A robot's shoulder turns 180° each way and must meet a stop 2° beyond. A fixed stop would take a slice out of the full turn, so a pin pushes a sliding piece against one of two buffers. Design this piece; 40 a year.

- It slides on a hardened rod of 16 mm, level, 89 mm from the shoulder's axis and 17 mm above a deck.
- The pin is hardened, 16 mm thick, and circles at a radius of 77 mm. Its end passes 14 mm above the rod's axis, and the flange that carries it 21 mm above.
- The buffers sit on the rod, 64 mm apart, at equal distances from the middle.
- At full speed the loaded arm squeezes a buffer by 18 mm and then pushes with 14 kN.
- A reducer stands 18 mm from the rod's axis on the inner side, a plate of the carriage 18.8 mm on the outer. The plate's screw heads stand 2 mm proud of it, level with the rod.
- It must not jam or turn over. Cleanroom grease is allowed.

Geometry sets the lengths. Two degrees past the middle, the pin has gone 77 × sin 2° = 2.7 mm beyond it. With a nose 12 mm wide, the shuttle must travel 6 + 8 + 3 = 17 mm each way. That leaves 64 − 34 = 30 mm for its length.

The pin pushes up to 25 mm away from the rod's axis, which tends to cock the shuttle. It would lock only at a friction of 30 / (2 × 25) = 0.6, far above that of greased bronze on steel. The bore is 16.08 mm.

The body ends 13 mm above the rod's axis, so the pin clears it by 1 mm and meets only the nose, which rises to 20 mm. At the full blow, with the buffer squeezed, the pin stands 89 − √(77² − 21²) = 15 mm inward of the rod's axis, only 2 mm from the nose's end. If about 12 mm of the nose's 32 mm bears, it bends with 14,000 × 4 / (12 × 12² / 6) = 194 MPa. A flat sole, 0.2 mm above the deck, keeps the shuttle from turning over.

Aluminium bronze slides well on the hardened rod. The grade must be a strong one, such as CuAl10Ni5Fe4, which yields at 250 MPa or more and so stands the blow, though the pin will leave a shallow dent in the nose. The piece is milled from bar.

CAD program (CadQuery, mm):

```python
"""Stop shuttle. The stop pin pushes it to either end of its rod, so that the shoulder makes a full turn. Its sole keeps it upright. The origin is on the rod's axis, midway along the shuttle, with +Y toward the shoulder's axis."""

import cadquery as cq

RUN_GAP = 1
SLIP = 0.04  # half of the bore's play on the rod
SHOULDER_GEAR_FACE = 38
SHOULDER_PIN_PROUD = 7
ROD_Z = 17
ROD_D = 16
SHUTTLE_LEN = 30
SHUTTLE_YS = (-15, 17)
SHUTTLE_NOSE = 12
SHUTTLE_PLAY = 0.2


def block(width, ys, zs):
    """A box between limits in y and z, with its width about the middle."""
    return cq.Workplane("XY", origin=(0, ys[0], zs[0])).box(
        width, ys[1] - ys[0], zs[1] - zs[0], centered=(True, False, False)
    )


top = SHOULDER_GEAR_FACE - RUN_GAP - ROD_Z
result = (
    block(SHUTTLE_LEN, SHUTTLE_YS, (SHUTTLE_PLAY - ROD_Z, top - SHOULDER_PIN_PROUD))
    .union(block(SHUTTLE_NOSE, SHUTTLE_YS, (0, top)))
    .faces(">X")
    .workplane(origin=(0, 0, 0))
    .hole(ROD_D + 2 * SLIP)
)
```
